Datum: the vessel's axis and the top face of its flange; depths run down.
- Holds 0.25 to 0.5 L of stirred broth, with 0.7 L of room below the lid, and tempers it at 10 to 70 °C with water. Broth side and water side may each see 0.5 bar.
- Lid: a seal presses the top face between 98 and 108.4 mm diameter; an 88 mm boss reaches 9.2 mm down.
- Support: a rubber pad carries the flange at 12 ±0.1 mm depth, inside a rim of 116 mm. A steel plate with a 102 mm slot lies from 12.2 to 22.2 mm. The vessel is lifted 3.5 mm and drawn out forward.
- The longest pipe reaches 139.7 mm; the stand's base lies at 171.2 mm.
- Optical sensors, 144 mm apart, look through the sides.
- Water hoses of 8 mm bore come from the back.
- Steam at 121 °C. 300 a year.

Heat, steam and a clear view point to borosilicate 3.3, worked on a glass lathe, annealed, and ground on the flange.

A 90 mm bore passes the lid's boss with 1 mm all round. At 140.5 mm depth it clears the longest pipe by less than 1 mm and leaves 0.83 L below the lid. A 115 mm jacket is fused round it, with 7 mm of water between the walls. The outlet, at 58 mm depth, lies 3 mm above the level that 0.5 L alone would reach, so the water covers practically the whole batch; the inlet is near the bottom.

The neck is 98 mm across, to pass the slot, and 4 mm thick. The walls are 3 and 2.5 mm, but the flat floors are 4 mm: as a clamped plate the jacket floor sees 0.75 x 0.05 x (55/4)² = 7 MPa at most. Round corners ease it. This still wants a proof test.

Grinding brings the flange to its 12 mm; the jacket's length may vary more.

The part in OpenSCAD (millimetres):

```openscad
// Vessel.

$fn = 192;

BORE = 90;
GLASS = 3;
DEPTH = 140.5;
FLOOR_R = 8;
JACKET = 115;
JACKET_WALL = 2.5;
JACKET_H = 163.5;
JACKET_R = 12;
SHOULDER_Z = -41.5;
SHOULDER_DROP = 5;
// the neck and the flat floors are thicker than the walls, for the clamp and 0.5 bar
FLANGE_T = 12;
NECK_WALL = 4;
FLOOR_T = 4;
NOZZLE_Z = [-146, -58];  // water in, water out
NOZZLE_BORE = 5;
NOZZLE = [[11, 0], [11, 6], [9, 10], [10.4, 12], [8.6, 17], [10.4, 19], [7.6, 26]];  // olive for 8 mm hose
MARKS_ML = [300, 400, 500];
MARK_ANGLE = -116;
MARK_ARC = 10;
MARK_R = 0.5;
MARK_DEPTH = 0.2;
ARC_STEP = 7.5;  // degrees per facet of a rounded corner

// A place at radius r whose z axis points outward.
module radial(r, angle, z) {
    rotate([0, 0, angle]) translate([r, 0, z]) rotate([0, 90, 0]) children();
}

function xy(p) = [p[0], p[1]];
function unit(v) = v / norm(v);

// The points of an arc of the given radius in corner p, between its neighbours.
function corner_arc(before, p, after, radius) =
    let (
        u = unit(before - p),
        v = unit(after - p),
        half = acos(u * v) / 2,
        centre = p + unit(u + v) * radius / sin(half),
        start = p + u * radius / tan(half) - centre,
        a0 = atan2(start[1], start[0]),
        sweep = (cross(u, v) < 0 ? 1 : -1) * (180 - 2 * half),
        steps = ceil(abs(sweep) / ARC_STEP)
    )
    [for (i = [0 : steps]) centre + radius * [cos(a0 + sweep * i / steps), sin(a0 + sweep * i / steps)]];

// A face through (r, z) or (r, z, radius) corners.
module rounded(points) {
    n = len(points);
    polygon([
        for (i = [0 : n - 1])
            let (p = points[i])
            each len(p) == 3
                ? corner_arc(xy(points[(i + n - 1) % n]), xy(p), xy(points[(i + 1) % n]), p[2])
                : [p]
    ]);
}

WALL_R = BORE / 2 + GLASS;
NECK_R = BORE / 2 + NECK_WALL;
GLASS_OUTSIDE = [
    [0, -JACKET_H], [JACKET / 2, -JACKET_H, JACKET_R],
    [JACKET / 2, SHOULDER_Z - SHOULDER_DROP, 8], [NECK_R, SHOULDER_Z, 3],
    [NECK_R, -FLANGE_T, 3], [JACKET / 2, -FLANGE_T, 1], [JACKET / 2, 0, 1], [0, 0]
];
GLASS_ROOM = [[0, -DEPTH], [BORE / 2, -DEPTH, FLOOR_R], [BORE / 2, 2], [0, 2]];
JACKET_ROOM = [
    [0, FLOOR_T - JACKET_H], [JACKET / 2 - JACKET_WALL, FLOOR_T - JACKET_H, JACKET_R - JACKET_WALL],
    [JACKET / 2 - JACKET_WALL, SHOULDER_Z - SHOULDER_DROP - 1.5, 8 - JACKET_WALL],
    [WALL_R, SHOULDER_Z - 2.8, 1.5],
    [WALL_R, -DEPTH - FLOOR_T, FLOOR_R + GLASS], [0, -DEPTH - FLOOR_T]
];
NOZZLE_ROOT = JACKET / 2 - 1.5;
CORNER_LOSS = PI * (BORE - FLOOR_R / 2) * pow(FLOOR_R, 2) * (1 - PI / 4);  // what the round floor takes from the volume
MARK_Z = [for (ml = MARKS_ML) (1000 * ml + CORNER_LOSS) / (PI * pow(BORE, 2) / 4) - DEPTH];

module glass() {
    rotate_extrude() difference() {
        rounded(GLASS_OUTSIDE);
        rounded(GLASS_ROOM);
        rounded(JACKET_ROOM);
    }
}

module nozzle() {
    rotate_extrude() polygon([
        [0, NOZZLE[0][1]],
        for (p = NOZZLE) [p[0] / 2, p[1]],
        [0, NOZZLE[len(NOZZLE) - 1][1]]
    ]);
}

module vessel() {
    difference() {
        union() {
            glass();
            for (z = NOZZLE_Z) radial(NOZZLE_ROOT, 90, z) nozzle();
        }
        for (z = NOZZLE_Z)
            radial(NOZZLE_ROOT - 3, 90, z) cylinder(d = NOZZLE_BORE, h = 40);
        // volume marks, on the jacket's outside
        for (z = MARK_Z)
            rotate([0, 0, MARK_ANGLE])
                rotate_extrude(angle = MARK_ARC)
                    translate([JACKET / 2 + MARK_R - MARK_DEPTH, z]) circle(MARK_R, $fn = 48);
    }
}

vessel();
```
